When a wedge is pushed through a table's post, something must pass its pressure down to the plate that turns on that post. Measure from the post's axis and that plate's upper face.

1. The post is 21.7 mm thick, with a 2 mm chamfer at its tip. This part lies loose in the table's head, and the post must find it when the head is lowered, even 5 mm off centre.
2. The wedge is 6 mm thick and crosses the axis, its flat underside 17 mm up. It presses down with up to 930 N and should keep this part from turning.
3. The plate has a 22 mm bore with its mouth rounded to 1 mm.
4. It goes in sideways between two spindles, through a gap of 82 mm.
5. It can be seen, in an eighteenth-century-style table. 300 a year.

A ring round the post, wide below and narrower above, spreads the wedge's pressure. It is a mahogany bell, 76 mm across its base, which still passes the 82 mm gap, and 51 mm across the top.

It is 20 mm high, with a groove 3 mm deep whose floor meets the wedge at 17 mm. The groove is 6.3 mm wide and holds the ring in line with the wedge. About 29 mm of floor carries the wedge, so 930 N gives 5.3 MPa; mahogany bears about 7 across the grain. The grain crosses the groove, so the groove does not start a split along it.

The 22 mm bore has a 3 mm chamfer below. With the post's own 2 mm, it catches a ring lying 5 mm off centre.

The collar is routed from a planed board, underside first; the open groove is a plain cutter pass.

CAD program (FreeCAD, mm):

```python
"""Collar."""

import math

import FreeCAD as App
import Part
from FreeCAD import Vector

plate_w = 124
mouth_r = 1
bore_d = 22
play = 0.3
collar_lead = 3
collar_h, groove_depth = 20, 3
wedge_t = 6
slot_w = wedge_t + play


def line(a, b):
    return Part.LineSegment(Vector(a[0], 0, a[1]), Vector(b[0], 0, b[1])).toShape()


def arc(a, b, radius):
    """Minor arc in the XZ plane, bulging left of a-b for radius > 0, else right."""
    dx, dz = b[0] - a[0], b[1] - a[1]
    chord = math.hypot(dx, dz)
    sag = abs(radius) - math.sqrt(radius**2 - (chord / 2) ** 2)
    k = math.copysign(sag, radius) / chord
    mid = Vector((a[0] + b[0]) / 2 - k * dz, 0, (a[1] + b[1]) / 2 + k * dx)
    return Part.Arc(Vector(a[0], 0, a[1]), mid, Vector(b[0], 0, b[1])).toShape()


profile = Part.Wire([
    line((bore_d / 2 + collar_lead, 0), (38, 0)),
    line((38, 0), (38, 2.5)),
    arc((38, 2.5), (36, 3.5), -3),
    arc((36, 3.5), (31.5, 9.5), 7),
    arc((31.5, 9.5), (27, 16.5), -8),
    line((27, 16.5), (25.5, 16.5)),
    line((25.5, 16.5), (25.5, collar_h - mouth_r)),
    arc((25.5, collar_h - mouth_r), (25.5 - mouth_r, collar_h), -mouth_r),
    line((25.5 - mouth_r, collar_h), (bore_d / 2, collar_h)),
    line((bore_d / 2, collar_h), (bore_d / 2, collar_lead)),
    line((bore_d / 2, collar_lead), (bore_d / 2 + collar_lead, 0)),
])
collar = Part.Face(profile).revolve(Vector(0, 0, 0), Vector(0, 0, 1), 360)

groove = Part.makeBox(
    plate_w, slot_w, groove_depth,
    Vector(-plate_w / 2, -slot_w / 2, collar_h - groove_depth),
)

result = collar.cut(groove)
Part.show(result)
```
